- Joins a frameless motor's rotor to the hollow input shaft of a steering reducer. Datum: the shaft's end face, z up, mm.
- Input shaft: 27 outside, with three M3 threads, 4.5 deep, on a 20.5 circle.
- Rotor ring: 26 bore, 12 long. Its lower face must sit at z = 1 to line up with the stator, and it is bonded on.
- A cable tube of 12 outside passes through the middle. It hardly moves while this part spins, and must not touch it.
- The stator's bore is 35 across. The housing's roof is at z = 18.5.
- Speed up to 1,500 rpm; torque 0.25 N m, 0.36 at peak.
- Closed, dry room.
- 240 a year, four to a robot.

Everything here is round and shares one axis, so it is turned from bar. A recess of 27.04 mm, 2 mm deep, fits over the shaft's end and centres the sleeve.

Above it the body is 25.97 mm across, which leaves 0.03 mm for the adhesive in the rotor's bore. A 31 mm shoulder ends at z = 1 and sets the rotor's height, so nobody has to measure it. The bore is 14 mm, 1 mm clear of the cable tube all round.

That leaves a narrow ring for the three screws. Beside their 3.4 mm holes only 1.0 mm of metal remains outside and 1.5 mm inside. I make it of steel for that reason; 303 turns easily and doesn't rust.

The screws run the full 13 mm, with their heads on top. M3 × 16 screws reach 3 mm into the shaft, and their heads end 2.5 mm below the roof.

The part in OpenSCAD (millimetres):

```openscad
// Rotor sleeve.

$fn = 96;

function ring(pcd, count, start = 0) =
    [for (k = [0 : count - 1]) let (a = start + k * 360 / count) pcd / 2 * [cos(a), sin(a)]];

CLEAR_3 = 3.4;
SLIP = 0.04;  // added to the recess, which slides over the shaft's end
BOND = 0.03;  // play of a glued seat
EDGE = 0.3;
SW_BORE = 14;
SW_IN_D = 27;
SW_IN_SCREWS = ring(20.5, 3);
STEER_MOTOR_BORE = 26;  // frameless 50 x 8
SLEEVE_L = 13;
eps = 0.01;

// The half section of the sleeve, with a lead-in on each outer edge.
module half_section() {
    flange = (SW_IN_D + 4) / 2;
    seat = (STEER_MOTOR_BORE - BOND) / 2;
    recess = (SW_IN_D + SLIP) / 2;
    bore = SW_BORE / 2;

    polygon([
        [flange - EDGE, -2],
        [flange, -2 + EDGE],
        [flange, 1 - EDGE],
        [flange - EDGE, 1],
        [seat, 1],
        [seat, SLEEVE_L - EDGE],
        [seat - EDGE, SLEEVE_L],
        [bore + EDGE, SLEEVE_L],
        [bore, SLEEVE_L - EDGE],
        [bore, EDGE],
        [bore + EDGE, 0],
        [recess, 0],
        [recess, -2 + EDGE],
        [recess + EDGE, -2]
    ]);
}

module drill(places, d, depth) {
    for (p = places)
        translate([p[0], p[1], -eps])
            cylinder(d = d, h = depth + 2 * eps);
}

module sleeve() {
    difference() {
        rotate_extrude() half_section();
        drill(SW_IN_SCREWS, CLEAR_3, SLEEVE_L);
    }
}

sleeve();
```
